- Plain bearing for a hand-fed carriage that slides along a ground steel tube, 49.98 mm in diameter.
- It sits in an aluminium flange, in a 56 mm bore. From the flange's mounting face, the bore runs 22 mm inward and 4 mm outward to a lip. A felt takes the last 2 mm before the lip.
- Load up to 400 N radially, at hand speed, over 1.3 m of travel.
- Fine wood dust gets past the felt now and then, and oiling is irregular.
- It must not turn or creep in its bore, and must be replaceable without reworking the tube.
- Room air may be dry or damp.
- 600 a year.

Dust and doubtful oiling matter more here than load. Over 50 × 24 mm, 400 N is only 0.33 MPa. Cast nylon suits that: it runs on little oil and does not score the tube. At 600 a year it is turned from cast tube in one chucking, with no mould.

Nylon swells, so the bore needs room. I turn it to 50.3 mm. The outside is 56.08 in a 56 mm seat, and pressing in closes the bore by about as much. That leaves 0.24 mm of play when new and dry. I expect about 0.15 once the nylon has taken up moisture, to be checked on the first sets.

The bush is 24 mm long and fills the seat up to the felt. A press fit in plastic relaxes with time, so a 4 mm cross hole takes a spring pin through flange and bush.

The part in CadQuery (millimetres):

```python
"""Slide bush."""

import cadquery as cq

BAR_D = 50
FLANGE_SEAT = 62
SLIDE_BUSH_D = 56
SLIDE_BUSH_ZS = (-22, 4)
SLIDE_BUSH_PLAY = 0.3
BUSH_PIN_Z = -5
FELT_T = 2

lead = 0.5

part = (
    cq.Workplane("XY", origin=(0, 0, SLIDE_BUSH_ZS[0]))
    .circle((SLIDE_BUSH_D + 0.08) / 2)
    .circle((BAR_D + SLIDE_BUSH_PLAY) / 2)
    .extrude(SLIDE_BUSH_ZS[1] - FELT_T - SLIDE_BUSH_ZS[0])
    .faces("<Z or >Z")
    .edges()
    .chamfer(lead)
)

pin_hole = cq.Workplane("YZ", origin=(0, 0, BUSH_PIN_Z)).circle(4 / 2).extrude(FLANGE_SEAT)

result = part.cut(pin_hole)
```
